The seat for one motor at the end of a drone's arm. Datum: the motor's axis on the underside of this part, x outward along the arm.

- It rests on two clamps, 7 mm thick and 39 mm wide, centred at x = ±22.5. Each has M3 threads at y = −16, 0 and 16.
- The arm's tube, 25 mm in diameter, has its axis 18 mm below and is open at its end, x = 28. The motor's leads go from above into this end and need a guard against knocks.
- Motors have M3 screws on circles of 19, 25 or 30 mm, or M4 on 30 mm, driven from below. Bodies measure up to 45 mm, and a shaft end up to 8 mm in diameter may stand out below.
- Thrust up to 44 N.
- Nothing may reach past x = 55.
- Builders change motors themselves, with the clamps left in place. Yearly need: 900.

Phenolic laminate 3 mm thick, routed, carries the thrust. With all 44 N taken at the motor's axis, 22 N acts 22.5 mm from each clamp line: 495 N mm on the 29 mm³ of net section across the motor's axis, or 17 MPa.

Eight radial slots, 3.2 mm wide, cover all circles from 19 to 30 mm, and their outer ends open to 4.2 mm for M4. A 10 mm hole clears the shaft.

The plate is 39 mm wide like the clamps, and swells to 48 mm around the motor, where the slots take material away. Six screws hold it. Bodies up to 39 mm fit between the two middle heads; for larger ones these two are left out, and the corner heads leave room for 49 mm.

Outward, the plate runs on to a rounded end at x = 46.5. A 13 × 26.5 mm opening there leads the wires down to the tube, inside a rim that takes the knocks.

The model, in CadQuery:

```python
"""Motor plate."""

import math
import cadquery as cq

MOUNT_T = 3  # the plates of a motor mount
M3_CLEAR = 3.2
CLAMP_SCREWS_ACROSS = 32
TIP_CLAMP_PITCH = 45
TIP_CLAMP_T = 7
MOUNT_W, MOUNT_SWELL_D, MOUNT_BLEND_R, MOUNT_CORNER_R = 39, 48, 15, 0.5
MOUNT_END = (TIP_CLAMP_PITCH + TIP_CLAMP_T) / 2
BUMPER_X, BUMPER_R, BUMPER_CORNER_R = 46.5, 29, 7
LOOP, LOOP_X, LOOP_R = (13, 26.5), 35, 3
SHAFT_HOLE_D = 10
MOTOR_SLOTS, MOTOR_PCD_MIN, MOTOR_PCD_MAX, M4_CLEAR = 8, 19, 30, 4.2  # motors on circles of 19, 25 and 30
TIP_CLAMP_XS = (-TIP_CLAMP_PITCH / 2, TIP_CLAMP_PITCH / 2)
TIP_SCREW_YS = (-CLAMP_SCREWS_ACROSS / 2, CLAMP_SCREWS_ACROSS / 2)
TIP_SCREWS = [(x, y) for x in TIP_CLAMP_XS for y in TIP_SCREW_YS]
MOUNT_SCREWS = TIP_SCREWS + [(x, 0) for x in TIP_CLAMP_XS]


def mount_blank():
    """A strip that swells round the motor, x outward, and runs on to a rounded end."""
    corner_x = BUMPER_X - BUMPER_R + math.sqrt(BUMPER_R**2 - (MOUNT_W / 2) ** 2)
    strip = (
        cq.Workplane("XY")
        .moveTo(-MOUNT_END, -MOUNT_W / 2)
        .lineTo(corner_x, -MOUNT_W / 2)
        .threePointArc((BUMPER_X, 0), (corner_x, MOUNT_W / 2))
        .lineTo(-MOUNT_END, MOUNT_W / 2)
        .close()
        .extrude(MOUNT_T)
        .edges("|Z").edges(">X").fillet(BUMPER_CORNER_R)
        .edges("|Z").edges("<X").fillet(MOUNT_CORNER_R)
    )
    swell = cq.Workplane("XY").circle(MOUNT_SWELL_D / 2).extrude(MOUNT_T)
    return (
        strip.union(swell)
        .edges("|Z")
        .filter(lambda e: abs(e.Center().x) < MOUNT_SWELL_D / 2)
        .fillet(MOUNT_BLEND_R)
    )


loop = (
    cq.Workplane("XY")
    .box(*LOOP, MOUNT_T, centered=(True, True, False))
    .edges("|Z").fillet(LOOP_R)
    .translate((LOOP_X, 0, 0))
)

plate = (
    mount_blank()
    .cut(loop)
    # For M3 screws on circles of 19 to 30; its outer end also takes M4.
    .polarArray((MOTOR_PCD_MIN + MOTOR_PCD_MAX) / 4, 0, 360, MOTOR_SLOTS)
    .slot2D((MOTOR_PCD_MAX - MOTOR_PCD_MIN) / 2 + M3_CLEAR, M3_CLEAR)
    .cutThruAll()
    .polarArray(MOTOR_PCD_MAX / 2, 0, 360, MOTOR_SLOTS)
    .circle(M4_CLEAR / 2)
    .cutThruAll()
    .pushPoints([(0, 0)])
    .circle(SHAFT_HOLE_D / 2)
    .cutThruAll()
    .pushPoints(MOUNT_SCREWS)
    .circle(M3_CLEAR / 2)
    .cutThruAll()
)

result = plate
```
